- Joins the upright of a bench mixer stand to the horizontal arm that carries the drive. Height and reach are set by hand here.
- Both rods are polished stainless steel, 16 mm across. Datum is the upright's axis; the arm's axis passes 28 mm to its left and points to the front.
- An M8 hand screw locks each rod. Both screws lie on the line that crosses the two rods at right angles, and each presses from the outer side. Tightened, the knob's nose stands 19 mm from the rod's surface. A hand gives up to 2.5 N m.
- Drive and clamp weigh 45 N, with the drive's axis up to 223 mm in front of the upright. Both settings should hold three times that weight, 135 N.
- Wiped with ethanol.
- 1,000 a year.

Friction alone must hold 135 N on smooth rods, so each screw presses its rod into a 90° V.

- **Sliding:** 2.5 N m gives 2,500 / (0.2 × 8) = 1,560 N. Screw tip and flanks then hold 0.15 × 2.414 × 1,560 = 565 N.
- **Tilting:** at full reach the load turns the clamp with 135 × 0.223 = 30 N m. The screw, 13 mm from the jaw's nearer end, resists only about 1,560 × 0.013 = 20 N m by itself. This needs a test.
- **Access:** each jaw is open on one side, 16.5 mm wide. With the screw backed off 4 mm, the rod comes out sideways.
- **Strength:** the threaded walls are 12 mm thick and bend with about 1,560 × 11.5 / (26 × 12² / 6) = 29 MPa, which 6061-T6 bears easily. They end 3 mm short of the knobs.
- **Making:** milled from solid, then powder-coated with the threads masked. The V roots have a 4.2 mm radius for the cutter, and 8.9 mm of metal is left where they cross.

CAD program (OpenSCAD, mm):

```openscad
// Cross clamp. Two jaws back to back: the arm's opens upward, the upright's to the front.
// The origin is midway between the rods, on the screws' line: the upright's axis is at x = 14,
// the arm's at x = -14. z points up, and the front is toward -y.

$fn = 96;
eps = 0.01;

ROD_D = 16;
ROD_U = 14;
BLOCK_U = 9.5;
BOSS_U = 26;
CLAMP_U = 38;
CLAMP_W = 26;
JAW_FLOOR = 11.5;
JAW_BACK = 29;
JAW_R = 4.2;
VEE_U = ROD_U - ROD_D / sqrt(2);  // root of a 90 degree V
JAW_OUTSIDE = [
    [CLAMP_U, -CLAMP_W / 2, 3], [CLAMP_U, CLAMP_W / 2],
    [CLAMP_U - 7, JAW_BACK, 1], [0, JAW_BACK, 1],
    [-BLOCK_U, CLAMP_W / 2, 10.5],
    [-BOSS_U, CLAMP_W / 2], [-BOSS_U, -CLAMP_W / 2]
];
JAW_INSIDE = [
    [BLOCK_U, -CLAMP_W / 2, 4], [BLOCK_U, VEE_U - BLOCK_U],
    [VEE_U, 0, JAW_R], [BLOCK_U, BLOCK_U - VEE_U],
    [BLOCK_U, JAW_FLOOR, JAW_R], [BOSS_U, JAW_FLOOR, JAW_R],
    [BOSS_U, -CLAMP_W / 2, 4],
    [BOSS_U + 5, -CLAMP_W / 2], [BOSS_U + 5, -CLAMP_W],
    [0, -CLAMP_W], [0, -CLAMP_W / 2]
];

function xy(c) = [c[0], c[1]];
function unit(v) = v / norm(v);

// Points of the arc of radius r that rounds corner p between its neighbours a and b.
function corner_arc(a, p, b, r) =
    let (
        u = unit(a - p),
        v = unit(b - p),
        angle = acos(u * v),
        centre = p + unit(u + v) * r / sin(angle / 2),
        from = p + u * r / tan(angle / 2) - centre,
        start = atan2(from[1], from[0]),
        sweep = sign(cross(v, u)) * (180 - angle),
        steps = ceil(abs(sweep) * $fn / 360)
    )
    [for (i = [0:steps])
        centre + r * [cos(start + sweep * i / steps), sin(start + sweep * i / steps)]];

// A face through corners [x, y] or [x, y, radius of the corner's fillet].
module rounded_polygon(corners) {
    n = len(corners);
    polygon([
        for (i = [0:n - 1])
            each len(corners[i]) == 3
                ? corner_arc(xy(corners[(i + n - 1) % n]), xy(corners[i]),
                             xy(corners[(i + 1) % n]), corners[i][2])
                : [corners[i]]
    ]);
}

module jaws() {
    rotate([90, 180, 0]) children();
    children();
}

difference() {
    jaws()
        linear_extrude(height = CLAMP_W, center = true)
            rounded_polygon(JAW_OUTSIDE);

    jaws()
        linear_extrude(height = 2 * JAW_BACK, center = true)
            rounded_polygon(JAW_INSIDE);

    for (side = [0, 180])
        rotate([0, 0, side])
            translate([BOSS_U - 1, 0, 0])
                rotate([0, 90, 0])
                    cylinder(r = 4, h = CLAMP_U - BOSS_U + 1 + eps);
}
```
